- Carries the left front wheel of a delivery-size robot and turns it for steering, 30° at most.
- Datum: where the vertical kingpin crosses the wheel's axis.
- Kingpin: 16 mm, with a shoulder and M12 end at the bottom. It turns in a barrel 32 mm across; barrel, bushes and washers stack 57 mm high, with a 1 mm shim among them that can be swapped for 0 to 2 mm.
- Wheel axle: 20 mm, pushed through from inside, with a 28 mm collar 4 mm thick. The next spacer starts 26 mm outboard; the wheel's middle is 60 mm outboard.
- Tie rod: M8 ball joint 70 mm behind the kingpin, above the barrel; the ball's middle is 41 mm above the datum.
- The rim leaves a bore of 104 mm around the axle.
- Loads: 830 N up and 1.05 kN rearward at the wheel's middle; 900 N sideways at the tie rod.
- Road spray. Yearly need: 20.

The kingpin needs support above and below its barrel, so the part is a fork, folded from 5 mm S355MC plate. Its cheeks stand 57.2 mm apart, which leaves 0.2 mm of end play over the 57 mm stack. Folding can't hold the gap that closely, so the shim is chosen for each fork.

The web's inner face lies 21 mm from the kingpin: 16 for the barrel, 4 for the axle's collar and 1 of clearance. Its outer face is then at 26, where the spacer starts. At 44 mm wide, the fork fits inside the rim.

The vertical load bends the web with 830 N × 36.5 mm = 30 N m, shared by its upper and lower halves: 83 MPa. The rearward load also twists the upper half, with about 1,050 N × 36.5 mm + 525 N × 23.5 mm = 51 N m. On the 44 × 5 mm section that is about 148 MPa of shear; with the 83 MPa of bending it amounts to 270 MPa, 15% past the 235 MPa at which S235 yields. That is why the plate is S355MC: it yields at 355 MPa, which leaves the web 24% below yield, and folds to the same radius as S235. This case must still be tested.

The upper cheek runs on as the steering arm, so no joint carries the tie rod's force. Where the arm leaves the cheek it is about 30 mm wide, and 900 N × 48 mm gives 59 MPa of bending. The ball's middle is 10 mm above the arm's, so the same force twists the arm with 9 N m, which is 40 MPa of shear: about 91 MPa in all, well below yield.

The 16 and 20 mm seats are reamed after folding, to keep them square. The lower cheek has a 12.5 mm hole, so the nut clamps the pin's shoulder.

The part in build123d (millimetres):

```python
"""Left knuckle."""

from build123d import *

Y = (0, 1, 0)
Z = (0, 0, 1)
UP = (Align.CENTER, Align.CENTER, Align.MIN)
CUT = Mode.SUBTRACT
PLATE = 5  # thickness; S355MC, since S235 would yield in the web
SHAFT_D = 20
PIN_D = 16
BARREL_L = 49
BUSH_FLANGE = 3
THRUST = 1
SHIM = 1  # chosen from 0 to 2 for each fork as folded, to leave 0.2 of end play
FORK = BARREL_L + 2 * BUSH_FLANGE + THRUST + SHIM + 0.2  # between the cheeks
FORK_OUT = FORK / 2 + PLATE
KNUCKLE_W, KNUCKLE_WEB, KNUCKLE_ARM = 44, 21, 70
BALL_HOLE = 8.4


def at(point, z=Z, x=None):
    """A place at point, with its own z along z."""
    return Plane(origin=point, z_dir=z, x_dir=x).location


def rounds(d, length, points, way=Z, mode=Mode.ADD):
    """Round bars that start at the points."""
    with Locations(*[at(p, way) for p in points]):
        Cylinder(d / 2, length, align=UP, mode=mode)


def holes(d, depth, points, way=Z):
    rounds(d, depth, points, way, CUT)


def bent(plane, t, *points):
    """The section of a folded sheet: the points follow one face, the metal lies on their left, the inner radius is t."""
    face = [Vector(p) for p in points]
    normals = [(b - a).normalized().rotate(Axis.Z, 90) for a, b in zip(face, face[1:])]
    corners = list(zip(face[1:], normals, normals[1:]))
    other = [face[0] + normals[0] * t, *[p + (m + n) * (t / (1 + m.dot(n))) for p, m, n in corners], face[-1] + normals[-1] * t]
    with BuildSketch(plane) as sketch:
        Polygon(*[(p.X, p.Y) for p in face + other[::-1]], align=None)
        for (p, m, n), q in zip(corners, other[1:]):
            outer, inner = (p, q) if m.cross(n).Z > 0 else (q, p)
            fillet(sketch.vertices().sort_by_distance(inner)[0], t)
            fillet(sketch.vertices().sort_by_distance(outer)[0], 2 * t)
    return sketch.sketch


def make_right_knuckle():
    """A folded fork with the steering arm on its upper cheek; the origin is where kingpin and axle cross."""
    out, half = KNUCKLE_WEB + PLATE, KNUCKLE_W / 2
    with BuildPart() as knuckle:
        extrude(bent(Plane.YZ, PLATE, (0, -FORK_OUT), (out, -FORK_OUT), (out, FORK_OUT), (0, FORK_OUT)), half, both=True)
        with BuildSketch(Plane.XY.offset(-FORK_OUT)):
            Polygon((-half, 0), (-half, -10), (-12, -20), (12, -20), (half, -10), (half, 0), align=None)
        extrude(amount=PLATE)
        with BuildSketch(Plane.XY.offset(FORK / 2)) as cheek:
            Polygon((-half, 0), (-half, -10), (-12, -20), (12, -20), (KNUCKLE_ARM + 13, -11), (KNUCKLE_ARM + 13, 11), (0, 11), align=None)
            fillet(cheek.vertices().group_by(Axis.X)[-1], 9)
        extrude(amount=PLATE)
        holes(PIN_D, PLATE, [(0, 0, FORK / 2)])  # reamed
        holes(12.5, PLATE, [(0, 0, -FORK_OUT)])
        holes(BALL_HOLE, PLATE, [(KNUCKLE_ARM, 0, FORK / 2)])
        holes(SHAFT_D, PLATE, [(0, KNUCKLE_WEB, 0)], Y)  # reamed
    return knuckle.part


with BuildPart() as knuckle:
    add(mirror(make_right_knuckle(), Plane.XZ, mode=Mode.PRIVATE))

result = knuckle.part
```
